Fixed half of the folding joint on a six-armed drone; 6,000 a year. Datum: the arm's axis at the pivot, x outward.

- Frame: a 48 mm bore from x -34 to -90, with a flat face round its mouth. M4 screws enter from above and below at x -45. The pivot stands upright to the arm in none of the six places: it leans 13.5° one way or the other on side arms, and lies level on end arms. One part must fit all.
- Arm: a 48 mm barrel reaching in to x 0, with two ears round the pivot that go on to x -12. It turns on an 8 mm bolt with a 55 mm shoulder, 11 mm off the axis, and swings 103° toward that side.
- Lock: a collar on the arm has a 7° inner cone, 54 mm across at x 30. Screwed inward, it presses the arm sideways, away from the pivot.
- Leads and a hose, up to 11 mm each, pass through.

The motor lifts 173 N at x 678. Chemical spray.

The shape is hollow, with a pocket and a slot, and 6,000 a year pay for a die, so it is cast in A380. Only the fits are machined: spigot, pivot hole and threads.

The spigot is turned to 47.94 mm and fills 55 mm of the bore. At the screws it carries 173 N x 723 mm = 125 N m. Allowing for the tapped holes, that is about 26 MPa.

Six M4 holes stand round it in three opposite pairs: one in line with the pivot's sideways direction, and two 13.5° either side of the pivot. Each arm position uses one of these pairs, so one casting serves all six.

The barrel lies in a round pocket, open on the pivot's side so that the arm can swing out. The nose has the matching 7° cone; as the collar wedges on it, the barrel is drawn into the pocket without play. A 38 mm passage, widening inward for draft, takes leads and hose.

Where the spigot meets the body, the casting carries 173 N x 712 mm = 123 N m, and cracks would start in sharp inside corners. So there is a 1 mm radius there, turned with the spigot, and another at the pocket's floor. The slot's end has 3 mm, as the round barrel leaves room in its corners.

I ask the frame's designer for a 1.2 mm chamfer at the mouth of the bore. A sharp mouth would ride on the spigot's radius, and hold the flat faces about 0.8 mm apart.

The model, in CadQuery:

```python
"""Hinge root."""

import math
import cadquery as cq

FOLD_LEAN = 13.5  # of the side pivots, so that the front arms fold low and the rear arms high
PIVOT_OFFSET = 11
PIVOT_D = 8
ROOT_SIZE, ROOT_CORNERS, ROOT_DRAFT = 56, (14, 20), 0.7
ROOT_BACK, ROOT_FRONT, NOSE_END, NOSE_D, NOSE_CONE = -34, 30, 41, 54, 7
POCKET_R, POCKET_SHIFT, POCKET_FLOOR, POCKET_DRAFT, SLOT_END = 24.45, 0.2, -29, 1.1, -17  # off centre, so that the barrel of the unfolded arm lies against its back
SPIGOT_D, SPIGOT_PLAY, SPIGOT_END, SPIGOT_BORE, SPIGOT_SCREW = 48, 0.06, -89, 38, -45
COVE, SLOT_COVE = 1, 3  # radii at the spigot's shoulder and the pocket's floor, and at the slot's end


def tan(a):
    return math.tan(math.radians(a))


def cone(d, x0, x1, draft):
    """A round bar along x from x0 to x1, d across at x0; it narrows by the draft."""
    length = abs(x1 - x0)
    return cq.Solid.makeCone(d / 2, d / 2 - length * tan(draft), length, cq.Vector(x0, 0, 0), cq.Vector(x1 - x0, 0, 0))


def make_hinge_root():
    (slot_r, back_r), r = ROOT_CORNERS, POCKET_R
    section = (
        cq.Sketch()
        .rect(ROOT_SIZE, ROOT_SIZE)
        .vertices("<X")
        .fillet(slot_r)
        .reset()
        .vertices(">X")
        .fillet(back_r)
        .reset()
    )
    root = cq.Workplane("YZ", origin=(ROOT_BACK, 0, 0)).placeSketch(section).extrude(ROOT_FRONT - ROOT_BACK, taper=ROOT_DRAFT)
    root = root.union(cone(NOSE_D, ROOT_FRONT, NOSE_END, NOSE_CONE))  # the collar wedges on this cone, and presses the barrel against the pocket's back
    spigot = (
        cq.Workplane("YZ", origin=(SPIGOT_END, 0, 0))
        .circle((SPIGOT_D - SPIGOT_PLAY) / 2)
        .extrude(ROOT_BACK - SPIGOT_END)
        .faces("<X")
        .edges()
        .chamfer(0.8)
    )
    root = root.union(spigot)
    root = root.edges(cq.selectors.NearestToPointSelector((ROOT_BACK, 0, 0))).fillet(COVE)  # needs a 1.2 chamfer at the mouth of the frame's bore

    # The pocket and the slot are drawn at the nose's end, looking in
    mouth = cq.Plane(origin=(NOSE_END, 0, 0), xDir=(0, 1, 0), normal=(-1, 0, 0))
    depth, corner = NOSE_END - POCKET_FLOOR, slot_r - 3
    pocket = (
        cq.Workplane(mouth)
        .center(-POCKET_SHIFT, 0)
        .moveTo(0, -r)
        .threePointArc((r, 0), (0, r))
        .lineTo(corner - r, r)
        .tangentArcPoint((-corner, -corner))
        .lineTo(-r, corner - r)
        .tangentArcPoint((corner, -corner))
        .close()
        .extrude(depth, taper=POCKET_DRAFT)
        .faces("<X")
        .edges()
        .fillet(COVE)
    )
    root = root.cut(pocket)

    # The slot's rounded end, seen along y; a hair wider than the slot, so that the rounds cross its walls and don't just graze them
    slot_end = (
        cq.Workplane("XZ")
        .polyline([(SLOT_END, 1.1 - r), (SLOT_END, r - 1.1), (2 * NOSE_END, r + 1), (2 * NOSE_END, -r - 1)])
        .close()
        .extrude(3 * r)
        .edges("|Y and <X")
        .fillet(SLOT_COVE)
    )
    slot = cq.Workplane(mouth).center(-r - 2.5, 0).rect(2 * r - 5, 2 * r).extrude(depth, taper=POCKET_DRAFT)
    root = root.cut(slot.intersect(slot_end))  # the arm swings out through this slot
    root = root.cut(cq.Workplane(mouth).center(-r - 1, 0).rect(2 * r - 2, 4 * r).extrude(NOSE_END - ROOT_FRONT, taper=3))
    root = root.cut(cone(SPIGOT_BORE, POCKET_FLOOR, SPIGOT_END, -POCKET_DRAFT))  # cable way

    root = root.cut(cq.Workplane("XY", origin=(0, -PIVOT_OFFSET, 0)).circle(PIVOT_D / 2).extrude(30, both=True))
    # a tapped hole stands at its major diameter
    tap = cq.Workplane("XZ", origin=(SPIGOT_SCREW, 25, 0)).circle(4 / 2).extrude(8)
    for b in (0, 90 - FOLD_LEAN, 90 + FOLD_LEAN):
        for a in (b, b + 180):
            root = root.cut(tap.rotate((0, 0, 0), (1, 0, 0), a))
    return root


result = make_hinge_root()
```
